One gear in a toy hand raises its pointing finger through a slipping clutch. While the hand walks, the clutch slips all the time at 77 rpm, so the gear is also a friction plate.

Datum is the face of the clutch's nylon ring, which has radii of 4.5 and 6 mm and presses on one side of the gear. On the other side a washer 5 mm across, backed by a spring, gives 8 N when it bears 2.5 mm from the datum. Both sit on a 2.0 mm steel shaft on which the gear must turn freely.

The driving pinion has 12 teeth of module 0.5, a 20 degree pressure angle and a profile shift of +0.3. Its axis is 11.5 mm away and its teeth reach 3.4 mm from the datum. The reduction is 34:12. The clutch should slip near 11 mN m, dry. Yearly need: 100,000.

The gear's sides matter as much as its teeth. Acetal slides well on nylon without grease, and moulding gives a flat face for the ring, so one plain piece does both jobs.

The slip torque follows from the neighbours. Ring and spring both stay with the shaft, so both sides of the gear drag, the washer's at a mean radius of about 1.9 mm: 8 N x 0.2 x (5.25 + 1.9) mm = 11.4 mN m, if dry friction is 0.2. At 0.25 it is 14.3 mN m, 30% too much, so the slip torque has to be measured and the spring's force matched to it. Wear over long walks has to be tested.

The reduction asks for 34 teeth of module 0.5. Their shift of -0.3 balances the pinion's and keeps the 11.5 mm centres. At 11 mN m the teeth carry only 1.3 N.

The gear is 2.5 mm thick, which puts the washer where the spring gives its 8 N and keeps all the teeth within the pinion's length. Both sides stay flat, with no hub or recess, so ring and washer bear fully. The 2.15 mm bore turns freely on the shaft and has a lead-in on the washer's side.

CAD program (CadQuery, mm):

```python
"""Cam gear. Its washer's side is at z = 0, and the side on the ring, the brief's datum, at z = 2.5."""

import math
import cadquery as cq

LEAD = 0.3


def polar(start, length, angle):
    return (start[0] + length * math.cos(math.radians(angle)), start[1] + length * math.sin(math.radians(angle)))


MODULE, SHIFT, BACKLASH = 0.5, 0.3, 0.12
WHEEL = 34
FACE = 2.5
SHAFT_D = 2
SHAFT_PLAY = 0.15
SHAFT_BORE = SHAFT_D + SHAFT_PLAY


def teeth(count, shift):
    """An involute wheel's outline, with a tooth on the x axis."""
    pitch = MODULE * count / 2
    base, tip, root = pitch * math.cos(math.radians(20)), pitch + MODULE * (1 + shift), pitch - MODULE * (1.25 - shift)
    involute = lambda r: math.tan(a := math.acos(min(base / r, 1))) - a
    thick = MODULE * (math.pi / 2 + 2 * shift * math.tan(math.radians(20))) - BACKLASH / 2
    half = lambda r: math.degrees(thick / (2 * pitch) + involute(pitch) - involute(r))
    low = max(base, root)
    middle = (low + tip) / 2
    spot = lambda k, r, side: polar((0, 0), r, 360 * k / count + side * half(r))
    outline = cq.Workplane("XY").moveTo(*spot(0, root, -1))
    for k in range(count):
        outline = (
            outline.lineTo(*spot(k, low, -1))
            .threePointArc(spot(k, middle, -1), spot(k, tip, -1))
            .lineTo(*spot(k, tip, 1))
            .threePointArc(spot(k, middle, 1), spot(k, low, 1))
            .lineTo(*spot(k, root, 1))
        )
        if k < count - 1:
            outline = outline.lineTo(*spot(k + 1, root, -1))
    return outline.close()


# A bore with a lead-in at its start, where the shaft enters.
gear = (
    teeth(WHEEL, -SHIFT)
    .extrude(FACE)
    .faces("<Z")
    .workplane(origin=(0, 0, 0))
    .cskHole(SHAFT_BORE, SHAFT_BORE + 2 * LEAD, 90)
)

result = gear
```
